Four motor leads and an air line, 6 to 7 mm thick, pass through the middle of a robot's forearm drive. Around them a hollow shaft of 36 mm bore turns at up to 2,750 rpm in fluid grease. We need a fixed guard between the two that also lets the grease be sealed.

Distances run forward from the bearing face in the rear wall of an aluminium housing. The wall has a 32 mm bore, 11 long, and behind the face a recess 40 mm across and 3 deep, which another casting closes. A lip seal of 30 x 40 x 7 turns with the shaft, between 17 and 24 mm. The drive's front face is at 157. The shaft slides on from the front, after your part is in. Both mouths get rubber grommets for a 25 mm bore. One per arm, 100 arms a year.

The seal runs on this part at π x 0.030 x 2,750/60 = 4.3 m/s, so I want steel that hardens. It is turned from C45 tube, and only the sealing land is hardened and ground.

The outside steps down toward the front. A seat of 32.06 mm presses into the wall, with a 36 mm collar, 2.8 thick, that stays inside the closed recess and can't back out. The land is 30 mm across and runs from 11 to 30 mm, past both sides of the seal. Being thinner than the seat, it goes through the bore without a scratch. Ahead of it the tube is 28 mm, and a short cone opens the lip as the shaft slides on. That leaves 4 mm to the turning bore.

The 25 mm bore holds the five lines, with a 1.5 mm wall at the thinnest. The sleeve reaches 137 mm forward and ends 20 mm short of the front face.

The part in build123d (millimetres):

```python
"""Cable sleeve. The bearing face is z = 0, and forward is -z."""

from typing import NamedTuple
from build123d import *

X, Y, Z = Vector(1, 0, 0), Vector(0, 1, 0), Vector(0, 0, 1)
LEAD_IN = 0.5
J4_MOTOR_Y = 40
J4_FACE = 200
SLEEVE_D = 30
SLEEVE_SEAT_D = 32
SLEEVE_BORE = 25


def facing(out, at=(0, 0, 0)):
    return Plane(at, x_dir=Y if out.X else X, z_dir=out)


def revolved(profile):
    points = [p for k, p in enumerate(profile) if p != profile[k - 1]]
    return Solid.revolve(Face(Wire.make_polygon([(r, 0, z) for r, z in points])), 360, Axis.Z)


def turned(profile, out=Z, at=(0, 0, 0), mode=Mode.ADD):
    """Revolves a profile of (radius, height)."""
    add(facing(out, at) * revolved(profile), mode=mode)


class Bush(NamedTuple):
    """A tube with a collar, which stands on z = 0."""
    bore: float
    d: float
    length: float
    collar: float
    collar_t: float
    nose: tuple = ()  # (radius, z) of a thinner end, from the tip

    @property
    def outside(self):
        r = self.d / 2
        nose = self.nose or [(r - LEAD_IN, -self.length)]
        return [*nose, (r, nose[-1][1] + 2), (r, 0), (self.collar / 2, 0), (self.collar / 2, self.collar_t)]


SLEEVE_L = J4_FACE - J4_MOTOR_Y - 23
SLEEVE_LAND = (-30, -11)
CABLE_SLEEVE = Bush(SLEEVE_BORE, SLEEVE_SEAT_D + 0.06, SLEEVE_L, SLEEVE_SEAT_D + 4, 2.8,
                    (*((SLEEVE_D / 2 - 1, z) for z in (-SLEEVE_L, SLEEVE_LAND[0] - 4)), *((SLEEVE_D / 2, z) for z in SLEEVE_LAND)))
b = CABLE_SLEEVE

with BuildPart() as piece:
    turned([(b.bore / 2, -b.length), *b.outside, (b.bore / 2, b.collar_t)])

result = piece.part
```
